- Hides the ends of a hair straightener's hinge pin, one cap on each side: 400,000 a year. The same cap must fit both sides.
- Seat: a round recess 8.1 mm across and 1.9 mm deep in a flat cheek of 5.7 mm radius. Datum: the cheek's outer face.
- Under one cap lies a pin head, 6 mm across, ending 0.1 mm below the face.
- Under the other lie a 6 mm washer and a pan-head screw, 5 mm across, whose 3 mm wide top stands up to 0.7 mm above the face.
- It is pushed in by hand as the last step on the hinge, and must stay in through handling without glue or tools.
- Fingers and hair pass over it.

The screw's head stands above the cheek, so the cap has to be hollow and slightly raised. Its underside rises to 0.9 to 1.0 mm over the screw, and its 6.5 mm bore clears both washer and pin head. At the edge of the screw's flat top the underside is at 0.93 mm, which leaves 0.23 mm. An underside 0.2 mm lower would leave only 0.03 mm. A washer 0.05 mm over its nominal thickness would use that up, and the screw would then hold the flange off the cheek. The top is 0.8 mm thick.

It is moulded in PC-ABS V0, which is tough enough for a press fit. The skirt is 8.0 mm across in the 8.1 mm seat. Four small ribs round it reach 0.15 mm into the seat's wall and crush as the cap goes in. Each rib crushes over about 0.6 x 1.2 mm at 50 MPa, which is 36 N, so at a friction of 0.3 the four take about 43 N. Twelve would take about 130 N, which is too tight to push in by hand. A skirt of 8.18 mm would be oversize itself, and the ribs could not take up the scatter of both mouldings. The ribs' tapered starts and the skirt's chamfer guide the cap by hand.

The skirt is 1.8 mm long, so the flange seats before the skirt touches the floor. The flange is 9.4 mm across, covers the seat's edge and stays within the cheek. Its rim is rounded by 0.7 mm for fingers and hair.

The part in FreeCAD (millimetres):

```python
"""Hinge cap."""

import FreeCAD as App
import Part
from FreeCAD import Vector

CRUSH = 0.15  # how far the ribs of a press fit stand into its mate
CAP_D = 9.4
CAP_SEAT = 8.1
CAP_RIBS = 4  # twelve are too tight to push in by hand
PIVOT_HEAD = 6


def turned(points):
    """Revolves (r, z) about Z."""
    outline = [Vector(r, 0, z) for r, z in points]
    face = Part.Face(Part.makePolygon(outline + outline[:1]))
    return face.revolve(Vector(0, 0, 0), Vector(0, 0, 1), 360)


def crush_ribs(radius, count, z0, z1):
    """Ribs of 0.4 radius round z, with a lead-in at z0."""
    rib = turned([(0, z0), (0.15, z0), (0.39, z0 + 0.4), (0.4, z1), (0, z1)])
    # the seam of each rib faces the axis, buried in the skirt
    rib = rib.translated(Vector(-radius, 0, 0))
    return [
        rib.rotated(Vector(0, 0, 0), Vector(0, 0, 1), 180 + 360 * i / count)
        for i in range(count)
    ]


def make_hinge_cap():
    """Along z, from the cheek's face."""
    skirt, bore = CAP_SEAT / 2 - 0.05, PIVOT_HEAD / 2 + 0.25
    rim_z = 1.2
    cap = turned([(bore, -1.8), (skirt - 0.15, -1.8), (skirt, -1.5), (skirt, 0), (CAP_D / 2, 0), (CAP_D / 2, rim_z), (3.3, 1.3), (3.2, 1.7), (0, 1.8), (0, 1), (2.2, 0.9), (bore, 0)])
    rim = [e for e in cap.Edges if all(abs(v.Z - rim_z) < 1e-5 for v in e.Vertexes)]
    cap = cap.makeFillet(0.7, rim)
    ribs = crush_ribs(CAP_SEAT / 2 + CRUSH - 0.4, CAP_RIBS, -1.5, 0)
    return cap.fuse(ribs).removeSplitter()


result = make_hinge_cap()
Part.show(result)
```
